- Runs inside a mandolin's wooden neck and, when tightened, bends the neck back against the pull of the strings.
- Datum: x from the front of the string nut toward the body; depth from the underside of the fingerboard.
- The neck is 15.7 mm deep at x = 6 and grows evenly to 19 mm at x = 116. At least 2.5 mm of wood must stay behind the rod.
- M5 nuts on washers pull against seats at x = -22 and x = 164. Both seats are square to x, with their centres 9.5 mm deep.
- The adjusting nut's thread covers x = -23 to -32.5. The fixed nut covers x = 165 to 169.7, in a pocket that ends at x = 174.
- A fitted wooden strip fills the space between rod and fingerboard.
- Estimated pull: 1.4 kN.
- 3,000 a year.

The rod must push the middle of the neck toward the fingerboard, so it can't be straight between its seats. I bend it 2.5 mm deeper in the middle, to 12 mm. Under 1.4 kN it tries to straighten, and its middle arc, which turns 3.4 degrees each way, pushes with 2 x 1,400 x sin 3.4° = about 165 N. The wood behind it is still about 2.8 mm at the thinnest place.

It is 5 mm mild steel bar, bent cold and zinc plated. In an M5 thread the pull gives 1,400 / 14.2 mm² = 99 MPa, well under the 235 MPa yield. The bends have a radius of about 715 mm, so there is no sharp place to bear on the wood.

The last 16 mm at each end stay straight, which leaves room for 14 mm of thread and keeps the nuts square on their washers. The ends lie at x = -29 and x = 172, so the adjusting nut has 6 mm of thread engaged and the fixed nut is filled.

CAD program (CadQuery, mm):

```python
"""Truss rod."""

import cadquery as cq

ROD_D = 5
ROD_ENDS = (-29, 172)
ROD_Z = 9.5
ROD_DIP = 2.5
ROD_STRAIGHT = 16


def rod_path():
    """The rod dips away from the fingerboard between two straight ends."""
    quarter = (ROD_ENDS[1] - ROD_ENDS[0] - 2 * ROD_STRAIGHT) / 4
    return (
        cq.Workplane("XZ")
        .moveTo(ROD_ENDS[0], ROD_Z)
        .lineTo(ROD_ENDS[0] + ROD_STRAIGHT, ROD_Z)
        .tangentArcPoint((quarter, ROD_DIP / 2))
        .tangentArcPoint((2 * quarter, 0))
        .tangentArcPoint((quarter, -ROD_DIP / 2))
        .lineTo(ROD_ENDS[1], ROD_Z)
        .wire()
    )


rod = (
    cq.Workplane("YZ", origin=(ROD_ENDS[0], 0, ROD_Z))
    .circle(ROD_D / 2)
    .sweep(rod_path())
)

result = rod
```
